Forty a year of these sleeves are needed, four to each robot joint, to carry a driven link's clamp past a plastic hub into the steel carrier and to hold that hub down. From the carrier's face, each stands in a seat 3.22 mm wide and 0.8 mm deep over an M2 thread, and passes a hub whose hexagonal pocket, 4.2 mm across flats, runs from 0.8 to 3.2 mm above a 3.5 mm hole. An M2 screw goes through the middle: without the link, one with a 3 × 0.6 mm pan head that mustn't stand proud of the sleeve; with it, a class 12.9 screw pulling 1.5 kN through a spigot with a 3 mm nose. The joint's 5 N m acts on a 16 mm circle.

The whole 1.5 kN passes down a very small tube, so the smallest section settles the material. The shank is 3.2 mm with a 2.1 mm bore, and its chamfered foot stands on a ring of 3.0 by 2.1 mm: 1,500/3.6 = 416 MPa. 42CrMo4 as sold at 30 HRC bears that without heat treatment.

The sleeve is turned from hexagon bar 4 mm across flats, in one holding, so the head needs no milling. The hexagon can't turn in the hub's pocket while the screw is tightened.

The shank is 1.6 mm long: 0.8 mm through the hub's floor and 0.8 mm in the seat. The head is 1.6 mm high, and its top takes the spigot. A counterbore 3.1 mm wide and 0.7 mm deep hides the pan head, or keys the link's 3 mm nose once that screw is out. Nickel plating keeps the bright heads from rusting.

The model, in build123d:

```python
"""Hub sleeve. A hollow dowel that stands in the carrier and holds the hub by its head; its origin is under the head.
The driven link has four spigots that bear on the heads and key in the counterbores. In place of the hub screws it takes
four M2 of class 12.9, 2.5 to 3.5 deep in the carrier: at 1.5 kN each they hold 7 N m by friction alone, steel on steel."""

from build123d import *

TOP_Z = 34
LIP_T = 1.2
HUB_T = 3.2
HUB_POCKET_DEPTH = 2.4
HEX_AF, HEX_H, HEX_CHAMFER, HEX_CBORE = 4, 1.6, 0.2, (3.1, 0.7)  # the hub sleeve's head
SHANK_D, SHANK_BORE, SHANK_SEAT = 3.2, 2.1, (3.22, 0.8)  # its shank, and the seat for it in the carrier
HUB_Z = TOP_Z - LIP_T - HUB_T
HEX_Z = HUB_Z + HUB_T - HUB_POCKET_DEPTH
SHANK_L = HEX_Z - HUB_Z + SHANK_SEAT[1]


def rims(builder, *places):
    """The round edges about the piece's axis at each (diameter, height)."""
    circles = builder.edges().filter_by(GeomType.CIRCLE)
    return [e for e in circles for d, z in places
            if abs(2 * e.radius - d) < 1e-3 and (e.arc_center - Vector(0, 0, z)).length < 1e-3]


def half_section(*points):
    """A turned piece's half section, from (diameter, height) corners."""
    with BuildSketch(Plane.XZ) as section:
        Polygon(*[(d / 2, z) for d, z in points], align=None)
    return section.sketch


corners, floor = 1.16 * HEX_AF, HEX_H - HEX_CBORE[1]
with BuildPart() as sleeve:
    revolve(half_section(
        (SHANK_BORE, -SHANK_L), (SHANK_D, -SHANK_L), (SHANK_D, 0), (corners, 0), (corners, HEX_H - HEX_CHAMFER), (HEX_AF, HEX_H),
        (HEX_CBORE[0], HEX_H), (HEX_CBORE[0], floor), (SHANK_BORE, floor)), Axis.Z)
    chamfer(rims(sleeve, (SHANK_D, -SHANK_L)), 0.1)
    with BuildSketch(Plane.XY.offset(-SHANK_L)):
        RegularPolygon(HEX_AF / 2, 6, major_radius=False)
    extrude(amount=SHANK_L + HEX_H, mode=Mode.INTERSECT)

result = sleeve.part
```
